Each jaw of a small air gripper swings on one of these, 20 times a minute. We need 2,000 a year.

What it meets, in mm up from the housing's underside:
- lower cheek, 0 to 11.94, hole 6.37
- web, 21.59 to 36.83, hole 6.37
- top cheek, 46.48 to 58.42, hole 6.33
- the jaw's oil-soaked bronze bush, bore 6.37 and 9.53 long, in one of the two gaps

Requirements:
- Carry 390 N from the jaw together with a 3.1 N·m tilting moment.
- Go in from the underside, through all the holes and the bush, without scoring them.
- Leave nothing proud of the underside, where a flat plate seats. The top end may stand up to 2 mm out.
- Stay put without any further piece.

Only the top cheek's hole is smaller than the rest, so a plain 6.35 mm pin slides freely most of the way and is tight by 0.02 mm over the last 12 mm. That holds it with no clip or screw.

Running in bronze calls for a hard, smooth surface, hence 100Cr6, turned at both ends, hardened and centreless ground. Across the 9.65 mm gap the load and the moment together bend it to about (0.9 + 1.6 N·m) / 25.1 mm³ = 100 MPa, so 6.35 mm is ample.

The leading end tapers to 4.8 over 1.6 mm, with a rounded edge, to find each hole. At 59.8 long, and set 0.2 inside the underside, the pin has its taper just outside the top face, and the whole cheek grips on full diameter. The other end is flat for the press punch, with a 0.3 chamfer.

The part in OpenSCAD (millimetres):

```openscad
// Pivot pin.

$fn = 96;

INCH = 25.4;
EDGE_BREAK = 0.3;
PIVOT_D = INCH / 4;
PIVOT_L = 59.8;
PIVOT_TAPER = 1.6;
PIVOT_TIP_D = 4.8;
PIVOT_TIP_R = 0.5;

r = PIVOT_D / 2;
tip = [PIVOT_TIP_D / 2, PIVOT_L];

// the tip's rounding runs from the taper's normal to the end face's
taper_angle = atan2(r - tip[0], PIVOT_TAPER);
tip_centre = tip - PIVOT_TIP_R * [tan((90 - taper_angle) / 2), 1];
tip_steps = 16;

module section() {
    // the tapered end leads through cheek, bush and web
    polygon(concat(
        [[0, 0], [r - EDGE_BREAK, 0], [r, EDGE_BREAK], [r, PIVOT_L - PIVOT_TAPER]],
        [for (i = [0 : tip_steps])
            let (a = taper_angle + (90 - taper_angle) * i / tip_steps)
            tip_centre + PIVOT_TIP_R * [cos(a), sin(a)]],
        [[0, PIVOT_L]]
    ));
}

module pin() {
    rotate_extrude() section();
}

pin();
```
